- Turns a pool robot's rubber track, and passes power from the motor's pinion to a brush pinion.
- Datum: wheel axis, at the inboard end face; outboard positive.
- Both pinions: 16 teeth, module 2, 20 degrees, 42 mm from the axis, 16 mm wide from the datum. The motor's pinion and its screw reach 19.6 mm.
- Fixed bush to run on: 29.6 mm diameter, tapering to 28.9. End stops at -0.3 and 32.3 mm.
- Track: 43 mm wide, centred at 20.7 mm, inner face at radius 66, pitch line at 68. Its inner teeth are 3 mm high, 4.2 mm wide at the root, 103 in 956 mm.
- 43 rpm, both ways; 2.9 N m rated, 5.9 N m peak; track pull up to 86 N.
- Pool water and sand, no grease.
- 60,000 a year, two in each robot.

Both pinions sit 42 mm from the axis, so an internal ring gear serves them: 2 x 42 / 2 + 16 = 58 teeth. One acetal moulding combines ring, track teeth and bearing. Acetal slides well in water and hardly swells.

The track's pitch is 956 / 103 = 9.28 mm, which puts 46 gaps on the 68 mm pitch radius. The gaps are wider than the track's teeth, at 6 mm at the mouth and 4.4 mm at the floor, so the teeth enter freely.

The web stands 22 mm in, clear of the pinion's screw. The mould parts near it, and the rim is widest there, so it draws both ways and crowns the track. The price is a thin place: at the inboard mouth only 1.8 mm is left between the roots of the ring and of the track gaps.

Four spokes, 20 mm wide with ribs, carry the rim and let water through. The hub is 32 mm long, which leaves 0.6 mm of end play. The ring's teeth are shortened to clear the pinions' roots.

CAD program (CadQuery, mm):

```python
"""Drive wheel."""

import math
import cadquery as cq


def tan(degrees):
    return math.tan(math.radians(degrees))


def polar(r, degrees):
    return r * math.cos(math.radians(degrees)), r * math.sin(math.radians(degrees))


WALL = 3
DRAFT = 0.6
CORNER_R = WALL / 2
ROOT_R = 0.8
MODULE = 2
RING_TEETH = 58
BACKLASH = 0.3
WHEEL_Z = 73
BELT_T = 4
RIB_H = 3
COG_H = 3
COG_W = 4
WHEEL_COGS = 46
WHEEL_W = 41.4
WEB_Z = 22
HUB_D = 30
HUB_L = 32


def turned(*profile):
    """A closed (r, z) profile revolved about z."""
    return cq.Workplane("XZ").polyline(profile).close().revolve(360, (0, 0, 0), (0, 1, 0))


def lean(height):
    return abs(height) * tan(DRAFT)


def peg(d, z0, z1, draft=DRAFT):
    """A round of diameter d at z0 that narrows toward z1."""
    return turned((0, z0), (d / 2, z0), (d / 2 - abs(z1 - z0) * tan(draft), z1), (0, z1))


def lofted(outline, *ends):
    """outline(grow), laid at each (z, grow) and joined by straight walls."""
    wires = [outline(grow).moved(cq.Location((0, 0, z))) for z, grow in ends]
    return cq.Workplane(obj=cq.Solid.makeLoft(wires, True))


def rib(length, thick, z0, z1, root=ROOT_R):
    """A rib along x that stands on z0, with a radius at its root and a foot sunk 1 mm into the web."""
    foot, top = thick / 2 + 2 * root, thick / 2 - lean(z1 - z0)
    right = [(foot, z0 - 1), (foot, z0), (thick / 2, z0), (top, z1)]
    left = [(-y, z) for y, z in right[::-1]]
    corners = cq.selectors.BoxSelector((-1, -thick / 2 - 0.1, z0 - 0.1), (1, thick / 2 + 0.1, z0 + 0.1))
    return (
        cq.Workplane("YZ", origin=(-length / 2, 0, 0))
        .polyline(right + left)
        .close()
        .extrude(length)
        .edges(corners)
        .fillet(root)
    )


def gear_outline(teeth, root, tip, fat):
    """Involute teeth of 20 degrees, each flank fat thicker than standard; one tooth points along x."""
    pitch = MODULE * teeth / 2
    base = polar(pitch, 20)[0]

    def involute(r):
        return math.tan(math.acos(base / r)) - math.acos(base / r)

    def at(r, k, side):
        half = math.degrees(math.pi / 2 / teeth + fat / base + involute(pitch) - involute(r))
        return polar(r, k * 360 / teeth + side * half)

    outline = cq.Workplane().moveTo(*at(root, 0, -1))
    for k in range(teeth):
        if k:
            outline = outline.lineTo(*at(root, k, -1))
        outline = (
            outline.threePointArc(at(pitch, k, -1), at(tip, k, -1))
            .lineTo(*at(tip, k, 1))
            .threePointArc(at(pitch, k, 1), at(root, k, 1))
        )
    return outline.close().val()


def ring_outline(grow):
    """The room inside the ring gear; its teeth are shortened to clear the pinions' roots."""
    pitch = MODULE * RING_TEETH / 2
    return gear_outline(RING_TEETH, pitch - 0.75 * MODULE + grow, pitch + 1.25 * MODULE + grow, grow + BACKLASH / 4)


def cog_outline(r, count, grow):
    """A wheel's rim, with a gap for each of the track's cogs; one gap lies on x."""
    gap = [(r + grow, -COG_W / 2 - 1 + grow), (r - COG_H - 0.2 + grow, -COG_W / 2 - 0.2 + grow)]
    gap += [(x, -y) for x, y in gap[::-1]]
    points = []
    for k in range(count):
        c, s = polar(1, 360 * k / count)
        points += [cq.Vector(x * c - y * s, x * s + y * c, 0) for x, y in gap]
    return cq.Wire.makePolygon(points, close=True)


def cogged_rim(r, count):
    """Widest at the web, so that it draws both ways and crowns the track."""
    ends = [(z, -lean(z - WEB_Z - 1)) for z in (0, WEB_Z + 1, WHEEL_W)]
    return lofted(lambda grow: cog_outline(r, count, grow), *ends)


r = WHEEL_Z - RIB_H - BELT_T
inner, web = r - COG_H - WALL - 0.2, WEB_Z + WALL

ring_room = lofted(ring_outline, (WEB_Z, 0), (-1, lean(WEB_Z + 1)))
wheel = (
    cogged_rim(r, WHEEL_COGS)
    .cut(ring_room.rotate((0, 0, 0), (0, 0, 1), 180 / RING_TEETH))
    .cut(peg(2 * inner, web, WHEEL_W, -DRAFT))
    .union(peg(HUB_D + 6, WEB_Z, 0))
    .union(peg(HUB_D + 5.5, web, HUB_L))
)
# the full circles where the hub and the rim meet the web
wheel = wheel.edges(cq.selectors.BoxSelector((-1, -1, WEB_Z - 0.1), (1, 1, web + 0.1))).fillet(CORNER_R)

windows = (
    cq.Sketch()
    .circle(inner - 10)
    .circle(HUB_D / 2 + 10, mode="s")
    .rect(2 * r, 20, mode="s")
    .rect(20, 2 * r, mode="s")
    .vertices()
    .fillet(5)
)
wheel = wheel.cut(cq.Workplane(origin=(0, 0, WEB_Z)).placeSketch(windows).extrude(WALL))

web_rib = rib(inner - HUB_D / 2, 1.8, web, web + 6)
for angle in (0, 90, 180, 270):
    for y in (-5.5, 5.5):
        placed = web_rib.translate(((inner + HUB_D / 2) / 2 + 1, y, 0))
        wheel = wheel.union(placed.rotate((0, 0, 0), (0, 0, 1), angle))

wheel = wheel.cut(
    turned((0, 0), (HUB_D / 2 + 0.6, 0), (HUB_D / 2, 0.6), (HUB_D / 2 - lean(HUB_L), HUB_L), (0, HUB_L))
)

result = wheel
```
